- Closes the camera head of a mini quadcopter from behind. The head tilts by 90°, its front going down.
- Measured from the tilt axis, x forward, z up, mm:
- The front half ends at x 0, with this outline (half width, z): 9.8, -10.2; 11.6, -8.2; 11.6, 8.6; 9.2, 11.6. It has screw bosses at y ±6.6, z -6.2, for countersunk screws 1.7 x 5.
- A servo, x ±3.2, y -7 to 8, z -3.4 to 10, is clamped between the halves.
- Trunnions, 5.6 across, enter from both sides to y ±8.2.
- The body's deck is 12.5 above the axis, its front wall at least 10.4 behind.
- A camera ribbon with a 12.5 wide tail and the servo's plug leave rearward; both pass 13.2 x 3.
- One per craft, 100,000 a year.

The shape follows from the swing. A square back would strike the deck as the front goes down, so the top is flat only to x -3.4 and then curves to -9.3. That corner swings at 12.0 mm, under the deck's 12.5. The underside curves too; at full tilt its lowest edge, 10.2 mm from the axis, faces the wall.

Moulded in ABS with 1.1 mm walls, 0.9 where the flat top turns into the curve, it draws rearward from the joint. The trunnion holes are half rounds in that joint and need no slides.

The screws are only 5 mm long, so they cannot start at the back. Two wells, 3.5 mm wide, bring their heads to 1.2 mm from the joint, and 3.8 mm of screw reaches the front half. Tightening these clamps the servo. Plain ribs that leave 6.4 mm for a servo of 6.4 would only touch it, so a thinner one would be loose and the picture would shake. Each of the two upright ribs therefore has one pointed ridge across its face toward the servo, just above the window, 0.3 mm high and 1 mm long. The ribs stand 0.1 mm back from the servo, which leaves room for the crushed plastic, and the screws crush the ridges' upper 0.2 mm. A servo that is thinner by less than 0.2 mm is still held. Ridges along the ribs would pry the joint open, as both screws sit below the servo and nothing holds the halves together at the top. Two short ones with a 60° point are 0.23 mm wide where a servo of 6.4 flattens them, and take about 45 N, at 100 N/mm². That acts 12 mm above the joint's lower edge and the screws 4 mm, so each screw bears some 70 N, which its thread in ABS can hold.

At the joint the wells' round outsides alone would stand only 0.15 mm off the floor. That slit, 1 mm deep, would need a feather edge of steel in the mould, so a web 4 mm wide fills it under each well. Beside the webs the steel is at least 0.7 mm thick at the joint.

A window of 13.2 x 3 mm, level with the axis, lets the ribbon's tail and the plug through. No spot on the back wall is nearer the axis, so leads that leave there move least as the head tilts. They still go 9.3 mm up and as much forward, and need slack for it.

The part in build123d (millimetres):

```python
"""Camera back."""

import math
from functools import cache
from build123d import *

WALL = 1.2
RIB = 1.0
DRAFT = 1.0
PIN_DRAFT = 0.6
FAR = 150                      # reach of cutting bodies
SCREW_HEAD = 3.2
SCREW_CLEAR = 1.9
SCREW_RIM = 0.1
LOWER_DRAFT = 1.5
LEFT, RIGHT = 1, -1
SIDES = (LEFT, RIGHT)
HEAD_WALL = 1.1
HEAD_SECTION = [(9.8, -10.2), (11.6, -8.2), (11.6, 1), (11.6, 8.6), (9.2, 11.6)]   # y, z at the split
HEAD_HALF = HEAD_SECTION[2][0]
HEAD_BACK = -9.3
HEAD_FLAT = -3.4
HEAD_SCREW, HEAD_LEAD_SLOT = (6.6, -6.2), (13.2, 3) # the window passes the ribbon's 12.5 mm tail and the servo's plug
MODULE_WIDE = 8
SERVO_WIDE, SERVO_Y, SERVO_Z = 6.4, (-7, 8), (-3.4, 10)
TRUNNION_D, TRUNNION_Y, TRUNNION_PLAY = 5.6, 8.2, 0.2
RIDGE_Z, RIDGE_HIGH, RIDGE_ROOM = 2, 0.3, 0.1       # ridges that the servo crushes, and the room left for their plastic
WELL_WEB = 4                                        # width of the web that fills the slit between a screw's well and the floor


def tan(degrees):
    return math.tan(math.radians(degrees))


def symmetric(half):
    """A cross-section that is symmetric about its upright axis."""
    return half + [(-y, z) for y, z in half[::-1]]


def oblong(x0, x1, y0, y1):
    return [(x0, y0), (x1, y0), (x1, y1), (x0, y1)]


def around(at, size):
    return oblong(at[0] - size[0] / 2, at[0] + size[0] / 2, at[1] - size[1] / 2, at[1] + size[1] / 2)


def inset(points, by):
    """The polygon with every side moved inward."""
    corners = [Vector(p) for p in points]
    way = math.copysign(1, sum(a.cross(b).Z for a, b in zip(corners, corners[1:] + corners[:1])))
    inward = [Vector(0, 0, way).cross(b - a).normalized() for a, b in zip(corners, corners[1:] + corners[:1])]
    moved = [p + (inward[k - 1] + inward[k]) * (by / (1 + inward[k - 1].dot(inward[k]))) for k, p in enumerate(corners)]
    return [(p.X, p.Y) for p in moved]


def outline(points, z=0, plane=Plane.XY):
    return Wire.make_polygon([plane.from_local_coords((x, y, z)) for x, y in points])


def drafted(points, z0, z1, draft=0, level=None, plane=Plane.XY):
    """An extrusion from z0 that narrows toward z1; it has the given outline at level (z0 if left out)."""
    if not draft:
        return Solid.extrude(Face(outline(points, z0, plane)), plane.z_dir * (z1 - z0))
    slope = tan(draft) * math.copysign(1, z1 - z0)
    level = z0 if level is None else level
    return Solid.make_loft([outline(inset(points, slope * (z - level)), z, plane) for z in (z0, z1)], ruled=True)


def pin(at, d, z0, z1, draft=PIN_DRAFT, plane=Plane.XY):
    """A round boss or hole, d across at z0, that narrows toward z1."""
    base = Plane(plane.from_local_coords((*at, z0)), x_dir=plane.x_dir, z_dir=plane.z_dir * (z1 - z0))
    if not draft:
        return Solid.make_cylinder(d / 2, abs(z1 - z0), base)
    return Solid.make_cone(d / 2, d / 2 - abs(z1 - z0) * tan(draft), abs(z1 - z0), base)


def turned(profile, at=(0, 0), plane=Plane.XY):
    """A profile (r, z) revolved about an upright axis."""
    wire = Wire.make_polygon([plane.from_local_coords((at[0] + r, at[1], z)) for r, z in profile])
    return Solid.revolve(Face(wire), 360, Axis(plane.from_local_coords((*at, 0)), plane.z_dir))


def countersink(at, z, way, thick=WALL, plane=Plane.XY):
    head, clear = SCREW_HEAD / 2 + 0.05, SCREW_CLEAR / 2
    cone = SCREW_RIM - 0.05
    steps = [(0, 0), (head, 0), (head, cone), (clear, cone + head - clear), (clear, thick), (0, thick)]
    return turned([(r, z + way * h) for r, h in steps], at, plane)


SIDEWAYS = Plane.YZ                                          # sections across the head: y, z, and x as their height
ON_AXIS = Plane((0, 0, 0), x_dir=(1, 0, 0), z_dir=(0, 1, 0))  # rounds about the tilt axis: x, -z, and y as their height


@cache
def head_back_body(depth=0):
    top, bottom, back = HEAD_SECTION[-1][1] - depth + 0.05, HEAD_SECTION[0][1] + depth, HEAD_BACK + depth
    with BuildPart() as part:
        with BuildSketch(Plane.XZ):
            with BuildLine():
                Polyline((0, bottom), (0, top), (HEAD_FLAT, top))
                ThreePointArc((HEAD_FLAT, top), (back + 1.3, top / 2), (back, 0))
                ThreePointArc((back, 0), (0.7 * back, 0.7 * bottom), (0, bottom))
            make_face()
        extrude(amount=HEAD_HALF + 1, both=True)
        add(drafted(inset(symmetric(HEAD_SECTION), depth), 0, HEAD_BACK - 1, LOWER_DRAFT, plane=SIDEWAYS), mode=Mode.INTERSECT)
    return part.part


def head_fittings(way, reach):
    """Ribs that cradle the servo, in the half that lies toward way."""
    rib_y = MODULE_WIDE / 2 + 0.15
    with BuildPart() as part:
        for side in SIDES:
            add(drafted(oblong(side * rib_y, side * (rib_y + RIB), -FAR / 10, FAR / 10), way, reach, -PIN_DRAFT, plane=SIDEWAYS))
        add(drafted(oblong(-FAR / 10, FAR / 10, 5, 5 + RIB), way, reach, -PIN_DRAFT, plane=SIDEWAYS))
    return part.part


def servo_box(play=0):
    """The servo's place, with play across and room behind it for the ridges' crushed plastic."""
    return drafted(inset(oblong(*SERVO_Y, *SERVO_Z), -play), -SERVO_WIDE / 2 - RIDGE_ROOM, SERVO_WIDE / 2, plane=SIDEWAYS)


def crush_ridges():
    """A pointed ridge across each upright rib, let into it by 0.1; uncrushed, it reaches into the servo's place."""
    rib_y, face = MODULE_WIDE / 2 + 0.15, -SERVO_WIDE / 2 - RIDGE_ROOM
    root, half = face - 0.1, (RIDGE_HIGH + 0.1) * tan(30)
    section = [(face + RIDGE_HIGH, -RIDGE_Z), (root, half - RIDGE_Z), (root, -half - RIDGE_Z)]
    return [drafted(section, side * rib_y, side * (rib_y + RIB), plane=ON_AXIS) for side in SIDES]


def trunnion_holes(more=0):
    return [pin((0, 0), TRUNNION_D + TRUNNION_PLAY + more, side * (TRUNNION_Y - 0.5), side * (HEAD_HALF + 1), 0, ON_AXIS) for side in SIDES]


def head_screws():
    return [(side * HEAD_SCREW[0], HEAD_SCREW[1]) for side in SIDES]


def head_well(at, more=0):
    return pin(at, SCREW_HEAD + 0.3 + 2 * more, more - WALL, HEAD_BACK - 1, -DRAFT, SIDEWAYS)


def head_window():
    """The leads leave here, through the wall and the ribs."""
    return drafted(around((0, 0), HEAD_LEAD_SLOT), 0, HEAD_BACK - 1, PIN_DRAFT, level=HEAD_BACK, plane=SIDEWAYS)


with BuildPart() as fittings:
    add(head_fittings(-1, HEAD_BACK))
    add([pin(at, SCREW_HEAD + 0.3 + 2 * RIB, 0, HEAD_BACK, -DRAFT, SIDEWAYS) for at in head_screws()])
    add([drafted(oblong(y - WELL_WEB / 2, y + WELL_WEB / 2, HEAD_SECTION[0][1], z), 0, HEAD_BACK, -DRAFT, plane=SIDEWAYS) for y, z in head_screws()])
    add(head_back_body(HEAD_WALL / 2), mode=Mode.INTERSECT)
    add(servo_box(0.05), mode=Mode.SUBTRACT)
    add(crush_ridges())
with BuildPart() as part:
    add(head_back_body())
    add(head_back_body(HEAD_WALL), mode=Mode.SUBTRACT)
    add(fittings.part)
    add(trunnion_holes(), mode=Mode.SUBTRACT)
    for at in head_screws():
        add([head_well(at), countersink(at, -WALL, 1, plane=SIDEWAYS)], mode=Mode.SUBTRACT)
    add(head_window(), mode=Mode.SUBTRACT)

result = part.part
```
